- Middle deck of a robot carrier; bears a lift and the electronics. 200 a year.
- Datum: carrier's centre; x right, y rearward, mm.
- Room: inside covers 442 × 534, corner radius 87; a sensor 68 wide at the front edge, reaching in to y=-257.
- Below, M6: posts (±143,75), (±66,215); castor brackets (±148,-194), (±127.3,-155.2), (±106.7,-116.3).
- Above, M6: posts (±92,±168).
- Lift base, 8 thick, M4: (±69,-92), (±108,26), (±57,118). Its 42 mm pulleys at (±100,-30), (0,150), (0,-97) hang below and enter from above.
- M4, covers and brackets: (±112,±259.5), (±213.5,±172.5), (±213.5,±88), (±198.4,±190.6), (±144.6,±244.3).
- M4, boxes: (±68,-197), (±176,-126), (±176,2), (172,71), (172,139).
- M3, belt guard: (±50,-107), (±72,95).
- Board standoffs: x=0/±93, y=197/261; x=-193/-107, y=73/143.
- Cable grommets: 26 mm (±55,176); 38 mm (±138,38), (-76,-133).
- Load: 60 kg on the lift.

The plate has to join everything and still let a finished lift drop in. Its window follows the four pulley centres at a distance of 26 mm, so 42 mm pulleys pass with 5 mm to spare. The lift's screws lie about 34 mm from the lines between those centres, which leaves some 6 mm of steel between hole and window. The lift's own 8 mm base bridges the opening.

I use 4 mm S355. An M4 thread gets 4 / 0.7 = 5.7 turns in it, so covers, boxes and lift screw straight into the plate without nuts. M6 screws pass through 6.6 mm holes into the posts and brackets. The boards' standoffs press into 4.2 mm holes.

The outline is 441 × 533 mm, half a millimetre inside the covers all round, with a notch 88 mm wide for the front sensor. Everything is flat: laser-cut, drilled and tapped in a jig, then powder coated with the threads masked.

The model, in build123d:

```python
"""Upper plate."""

import math
from build123d import *

BOTH = (1, -1)
CUT = Mode.SUBTRACT
CLEAR = {3: 3.4, 4: 4.5, 5: 5.5, 6: 6.6, 8: 9}  # ISO 273 clearance holes


def sin(angle):
    return math.sin(math.radians(angle))


def cos(angle):
    return math.cos(math.radians(angle))


BODY_W, BODY_L, BODY_R, COVER_T = 448, 540, 90, 3
CORNER_X, CORNER_Y = BODY_W / 2 - BODY_R, BODY_L / 2 - BODY_R
CROWN_POSTS = [(sx * 92, sy * 168) for sx in BOTH for sy in BOTH]
PLATE_T = 4
UPPER_TOP = 163
FRAME_POSTS = [(sx * x, y) for sx in BOTH for x, y in ((143, 75), (66, 215))]
CASTORS = [(side * 148, -194) for side in BOTH]
KNEE_SKEW = 28
KNEE_TOP_SCREWS = (0, 44, 88)
RIB = 15
END_POST_X = 112
SIDE_POST_Y = 88
FLANK_POST_X, END_POST_Y = BODY_W / 2 - COVER_T - RIB / 2, COVER_T + RIB / 2 - BODY_L / 2
END_POSTS = [(sx * x, y) for sx in BOTH for x, y in ((END_POST_X, END_POST_Y), (FLANK_POST_X, RIB / 2 - CORNER_Y))]
SIDE_POSTS = [(FLANK_POST_X, sy * SIDE_POST_Y) for sy in BOTH]
GROMMET_HOLE, GROMMETS = 26, [(55, 176), (-55, 176)]
MOTOR_GROMMET_HOLE, MOTOR_GROMMETS = 38, [(138, 38), (-138, 38), (-76, -133)]  # a motor's plug, 29 across its corners, passes
BRACKET_SCREWS = [(53, 38), (53, -38)]
DOCK_SENSOR = (68, 22, 10)
COMPUTER, COMPUTER_AT = (124, 84, 36), (0, -197)
DRIVER, DRIVER_AT = (116, 58, 30), (176, -62)
CONVERTER, CONVERTER_AT = (56, 44, 22), (172, 105)
POWER_BOARD, POWER_AT = (196, 74), (0, 229)
CONTROL_BOARD, CONTROL_AT = (96, 80), (-150, 108)
BOARD_EDGE = 5
STANDOFF_D = 4.2
LIFT_WINDOW = 26
LIFT_SCREWS = [(100, -30), (0, 150), (-100, -30)]
MOTOR_AT = (0, -97)
LIFT_BOLTS = [(sx * x, y) for sx in BOTH for x, y in ((69, -92), (108, 26), (57, 118))]
GUARD_SCREWS = [(sx * x, y) for sx in BOTH for x, y in ((50, -107), (72, 95))]


def circles(d, spots, mode=CUT):
    with Locations(list(spots)):
        Circle(d / 2, mode=mode)


def corner_place(k, z=0):
    """The frame of a corner, with x outward along its diagonal: front right, rear right, rear left, front left."""
    heading = 90 * k - 45
    return Pos(math.copysign(CORNER_X, cos(heading)), math.copysign(CORNER_Y, sin(heading)), z) * Rot(0, 0, heading)


def spot(place, *point):
    return tuple((place * Pos(*point)).position)


def shifted(spots, by):
    return [(x + by[0], y + by[1]) for x, y in spots]


def board_holes(size):
    columns = (-1, 0, 1) if size[0] > 150 else (-1, 1)
    return [(i * (size[0] / 2 - BOARD_EDGE), j * (size[1] / 2 - BOARD_EDGE)) for i in columns for j in BOTH]


def ears(size):
    return [(side * (size[0] / 2 + 6), 0) for side in BOTH]


def boxes_on_upper_plate():
    drivers = [Pos(side * DRIVER_AT[0], DRIVER_AT[1], UPPER_TOP) * Rot(0, 0, 90) for side in BOTH]
    return [("Computer", COMPUTER, [Pos(*COMPUTER_AT, UPPER_TOP)]), ("Servo driver", DRIVER, drivers), ("Converter", CONVERTER, [Pos(*CONVERTER_AT, UPPER_TOP) * Rot(0, 0, 90)])]


def castor_places():
    """The frames of the castor brackets, with x from the swivel's axis toward the foot."""
    return [Pos(*at) * Rot(0, 0, 90 + side * KNEE_SKEW) for side, at in zip(BOTH, CASTORS)]


def frame_screws(along):
    """The screws of the frame posts, and those at these distances along the castor brackets."""
    return FRAME_POSTS + [spot(place, x, 0)[:2] for place in castor_places() for x in along]


def lift_outline(margin):
    with BuildSketch() as sketch:
        Polygon(*LIFT_SCREWS, MOTOR_AT, align=None)
        offset(amount=margin)
    return sketch.sketch


inset = COVER_T + 0.5
with BuildPart() as plate:
    with BuildSketch():
        RectangleRounded(BODY_W - 2 * inset, BODY_L - 2 * inset, BODY_R - inset)
        add(lift_outline(LIFT_WINDOW), mode=CUT)
        with Locations((0, -BODY_L / 2)):
            RectangleRounded(DOCK_SENSOR[0] + 20, 40, 6, mode=CUT)
        circles(CLEAR[6], frame_screws(KNEE_TOP_SCREWS) + CROWN_POSTS)
        circles(GROMMET_HOLE, GROMMETS)
        circles(MOTOR_GROMMET_HOLE, MOTOR_GROMMETS)
        circles(4, [(side * x, side * y) for x, y in END_POSTS + SIDE_POSTS for side in BOTH] + LIFT_BOLTS)
        circles(3, GUARD_SCREWS)
        circles(4, [spot(corner_place(k), *screw)[:2] for k in range(4) for screw in BRACKET_SCREWS])
        circles(4, [spot(place, *ear)[:2] for _, size, places in boxes_on_upper_plate() for place in places for ear in ears(size)])
        circles(STANDOFF_D, shifted(board_holes(POWER_BOARD), POWER_AT) + shifted(board_holes(CONTROL_BOARD), CONTROL_AT))
    extrude(amount=PLATE_T)

result = plate.part
```
